People should see from every side what the robot is about to do, so a band of light runs round its body. You design the diffuser, one piece for each half of the circle: 2,000 a year.

Radii are from the body's axis, heights from the floor.

- An aluminium deck above, radius 221, underside at 294, takes M4 threads near its rim.
- A side-emitting LED strip, 10 high and 5 deep, has to be held at radius 215 to 220, between 277 and 287.
- The skirt below ends at 275, outside radius 225. Over 154 degrees at the front it ends at 232, and a lidar looks out above it at 250; its view must stay free.
- The body's shells, radius 222 to 225, hang down to 291.5. Their lower edge is free and needs guiding from outside.
- The doors open from 298 up.

Nothing may stand out past radius 235. Expect knocks from trolleys and door frames.

Opal polycarbonate spreads the light and takes knocks, which matters because this band stands 3 mm outside the body's skin. It is injection moulded.

The section is a wall with a flange inside. The wall runs from 272 to 298 at about 228 outside radius and hides the skirt's top edge. In front it ends 22 mm above the lidar's beam. The flange, 2 mm thick at 287 to 289, does two jobs. The LED strip is stuck to its underside and shines out above the skirt. Its upper side is the floor of a groove for the shells, which hang 2.5 mm above it with about 0.3 mm to the wall. A chamfer at the wall's top leads them in.

Under a knock polycarbonate cracks from a sharp corner, so both inner corners between flange and wall have a 1 mm radius. The shells end 1.5 mm above the upper one, and the strip lies 4 mm inside the lower one.

Four tabs with 5 mm high bosses reach under the deck and take its screws at 6, 68, 112 and 174 degrees. The deck repeats that pattern after half a turn, so the second half is the same piece turned round. Wall and bosses are drafted up and down, and the mould needs no slides.

CAD program (FreeCAD, mm):

```python
"""Light ring."""

import math
import FreeCAD as App
import Part
from FreeCAD import Vector

BODY_R = 225
RING_Z, RING_R = (272, 298), 228
RING_TAB_R, RING_TAB_ANGLES, RING_FLANGE_R = 207, (6, 68, 112, 174), 214.5
RING_FLOOR = 289
RING_LEAD_IN = 0.8
RING_ROOT = 1  # radius of the inner corners between flange and wall: polycarbonate cracks from sharp ones
RING_BOSS_D = 9
FLANGE_T = 2
DECK_T = 4
BASE_DECK_Z = RING_Z[1] - DECK_T
CLEAR = {3: 3.4, 4: 4.5, 5: 5.5, 6: 6.6}


def polar(r, angle, about=(0, 0)):
    return about[0] + r * math.cos(math.radians(angle)), about[1] + r * math.sin(math.radians(angle))


RING_SCREWS = [polar(RING_TAB_R, a + half) for half in (0, 180) for a in RING_TAB_ANGLES]


def make_tab(angle, z):
    """A tongue with a round inner end, its outer end sunk in the flange."""
    r, end, half = RING_TAB_R, RING_TAB_R + 8, 13 / 2
    a, b, c, d = Vector(end, -half, z), Vector(r, -half, z), Vector(r, half, z), Vector(end, half, z)
    outline = Part.Wire([
        Part.LineSegment(a, b).toShape(),
        Part.Arc(b, Vector(r - half, 0, z), c).toShape(),
        Part.LineSegment(c, d).toShape(),
        Part.LineSegment(d, a).toShape(),
    ])
    tab = Part.Face(outline).extrude(Vector(0, 0, FLANGE_T))
    tab.rotate(Vector(0, 0, 0), Vector(0, 0, 1), angle)
    return tab


def make_light_ring():
    """Half the diffuser. Its flange hangs under the base deck on four bosses, and is the floor of the shells' groove."""
    inside, under = BODY_R + 0.25, RING_FLOOR - FLANGE_T
    points = [(RING_FLANGE_R, under), (inside, under), (inside + 0.25, RING_Z[0]), (RING_R, RING_Z[0]), (RING_R + 0.3, RING_Z[1]),
              (inside + RING_LEAD_IN, RING_Z[1]), (inside + 0.15, RING_Z[1] - 2 * RING_LEAD_IN), (inside, RING_FLOOR), (RING_FLANGE_R, RING_FLOOR)]
    section = Part.Face(Part.makePolygon([Vector(r, 0, z) for r, z in points + points[:1]]))
    section.rotate(Vector(0, 0, 0), Vector(0, 0, 1), 0.05)
    ring = section.revolve(Vector(0, 0, 0), Vector(0, 0, 1), 179.9)
    roots = [e for e in ring.Edges if isinstance(e.Curve, Part.Circle) and abs(e.Curve.Radius - inside) < 0.1]
    ring = ring.makeFillet(RING_ROOT, roots)

    ring = ring.fuse([make_tab(angle, under) for angle in RING_TAB_ANGLES]).removeSplitter()

    screws = RING_SCREWS[:len(RING_TAB_ANGLES)]
    bosses = [Part.makeCone(RING_BOSS_D / 2, RING_BOSS_D / 2 - 0.2, BASE_DECK_Z - RING_FLOOR, Vector(x, y, RING_FLOOR))
              for x, y in screws]
    holes = [Part.makeCylinder(CLEAR[4] / 2, BASE_DECK_Z - under + 2, Vector(x, y, under - 1)) for x, y in screws]
    return ring.fuse(bosses).cut(holes).removeSplitter()


result = make_light_ring()
Part.show(result)
```
